This hoop presses a bass drum's head along the shell, and at the player's end it also holds the pedal. Sizes are from the drum's axis and from the face that rests on the head.

- It rests on the head's metal rim, 278.8 to 287.8 mm in radius. The film's collar rises inside it at 280.15 mm.
- Ten claws, evenly spaced, hook over its far edge and pull with up to 900 N each. Their hooks have an inside radius of 4 mm, and they seat on an outside radius of 289 mm.
- The pedal's clamp takes 8 to 10 mm of thickness and 38 to 42 mm of width.
- A decorative plastic strip, 14 mm wide and 0.8 mm thick, runs round the outside and must lie flush or just below.
- It should look like part of a wooden drum.
- 6,000 a year.

The neighbours leave little choice of radius. The outside is 289 mm, and an 8 mm wall puts the bore at 281 mm, which clears the collar by 0.85 mm and still covers 6.8 mm of the head's rim. The width is 42 mm, the most the pedal takes, because depth resists bending between the claws. Taken as a straight beam that runs on over supports 179 mm apart, under 5 N/mm, the hoop sees about 6 MPa.

It is laminated from five maple plies in a mould, with staggered butt seams, so no joint runs through the wall. Maple also stands the claws' pressure and the pedal's clamp.

The far edge is routed to a full 4 mm round, so that the hooks bear on it all the way over. A groove 14.2 mm wide and 0.85 mm deep, halfway up the outside, takes the strip with 0.05 mm for cement under it. It leaves 7.15 mm of wood. Varnish finishes the hoop.

The model, in FreeCAD:

```python
"""Hoop."""

import FreeCAD as App
import Part
from FreeCAD import Vector

GAP = 0.05  # for the strip's cement
HOOP_R, HOOP_WALL, HOOP_WIDE = 289, 8, 42  # five plies with staggered butt seams
INLAY_WIDE, INLAY_T = 14, 0.8  # a sparkle strip let into the wood; its thickness
HOOK_R = HOOP_WALL / 2

inner_top = Vector(HOOP_R - HOOP_WALL, 0, HOOP_WIDE - HOOK_R)
outer_top = Vector(HOOP_R, 0, HOOP_WIDE - HOOK_R)
sides = Part.makePolygon([
    inner_top,
    Vector(HOOP_R - HOOP_WALL, 0, 0),
    Vector(HOOP_R, 0, 0),
    outer_top,
])
crown = Part.Arc(outer_top, Vector(HOOP_R - HOOK_R, 0, HOOP_WIDE), inner_top).toShape()
profile = Part.Face(Part.Wire(sides.Edges + [crown]))
hoop = profile.revolve(Vector(0, 0, 0), Vector(0, 0, 1), 360)

groove_wide = INLAY_WIDE + 4 * GAP
groove_base = Vector(0, 0, (HOOP_WIDE - groove_wide) / 2)
inlay_groove = Part.makeCylinder(HOOP_R + INLAY_T + GAP, groove_wide, groove_base).cut(
    Part.makeCylinder(HOOP_R - INLAY_T - GAP, groove_wide, groove_base)
)

result = hoop.cut(inlay_groove)
Part.show(result)
```
